We need the upper plate of a two-plate slab that floats on three air bearings and carries a sample and its measuring mirrors. The plate below has the same outline and is joined to this one over the whole face.

Datum: middle of the slab.

- Mirrors: three bars 32 x 200 mm on top, reflecting faces 140 mm out at -30, 90 and 210°
- In axes turned -90, 30 and 150°: closed M4 bushes, 8 x 12 mm, from above at (73,0), (108,0), (121,±43); seat blocks 38 x 16 mm at (179,±37)
- Tilting bearings, 50 mm across, end 0.2 mm below the slab; their studs enter from outside to radius 168 mm, same axes
- A fixed buffer, 24 mm across, stands in the middle; the slab must meet it after 52 mm of travel

Tip and sample may drift 0.5 µm per 0.1 °C, of which other parts use 0.25. Payload 5 kg; a runaway brings 2 J. Ten a year.

Drift decides the material. Over the 140 mm to a mirror, aluminium grows 140 x 23e-6 = 3.2 µm/K, or 0.32 µm per 0.1 °C, more than the 0.25 left. Quartz glass grows 0.07 µm/K.

The plate is cut from annealed quartz, diamond-drilled, lapped and polished, so that it joins the lower plate without glue. It is 14.9 mm thick and weighs about 680 cm² x 1.49 cm x 2.2 g/cm³ = 2.2 kg.

The outline is a triangle with its sides 140 mm from the middle, flush with the mirror faces, and its corners cut off at 198 mm. Round-ended notches, 56 mm wide, let the studs in from outside. They are 3 mm wider all round than the bearings, which can then tilt without touching the glass.

The bore is 2 x 52 + 24 = 128 mm, so its wall meets the buffer at 52 mm.

Twelve holes of 8.2 mm take the bushes with 0.1 mm of epoxy round them. They go right through, because the lower plate closes them; blind holes in glass are harder to cut.

CAD program (OpenSCAD, mm):

```openscad
// Slider.

$fn = 192;

INSERT_D = 8;
GLUE = 0.1;  // bond line
CORNER_ANGLES = [-90, 30, 150];
BEARING_R = 168;
SLIDER_SIDE = 140;
SLIDER_CORNER = 198;
NOTCH_W = 56;
SLIDER_T = 14.9;  // two polished 15 mm plates are silicate-bonded, with no glue line, into one slab
TRAVEL = 52;
BUFFER_D = 24;
SLIDER_BORE = 2 * TRAVEL + BUFFER_D;
DECK_SCREWS = [[108, 0], [121, -43], [121, 43]];
TABLE_SCREW_R = 73;

// The point (x, y) turned about the origin.
function polar(angle, x, y) =
    [x * cos(angle) - y * sin(angle), x * sin(angle) + y * cos(angle)];

// Outline of the plate, by the distances of its sides and cut-off corners from the middle.
module clipped_triangle(side, corner) {
    y = (side - corner / 2) / cos(30);
    polygon([for (a = CORNER_ANGLES, s = [-1, 1]) polar(a, corner, s * y)]);
}

module notch() {
    hull()
        for (x = [BEARING_R, BEARING_R + NOTCH_W])
            translate([x, 0])
                circle(d = NOTCH_W);
}

module inserts() {
    for (p = concat([[TABLE_SCREW_R, 0]], DECK_SCREWS))
        translate(p)
            circle(d = INSERT_D + 2 * GLUE);
}

linear_extrude(height = SLIDER_T)
    difference() {
        clipped_triangle(SLIDER_SIDE, SLIDER_CORNER);
        circle(d = SLIDER_BORE);
        for (a = CORNER_ANGLES)
            rotate(a) {
                notch();
                inserts();
            }
    }
```
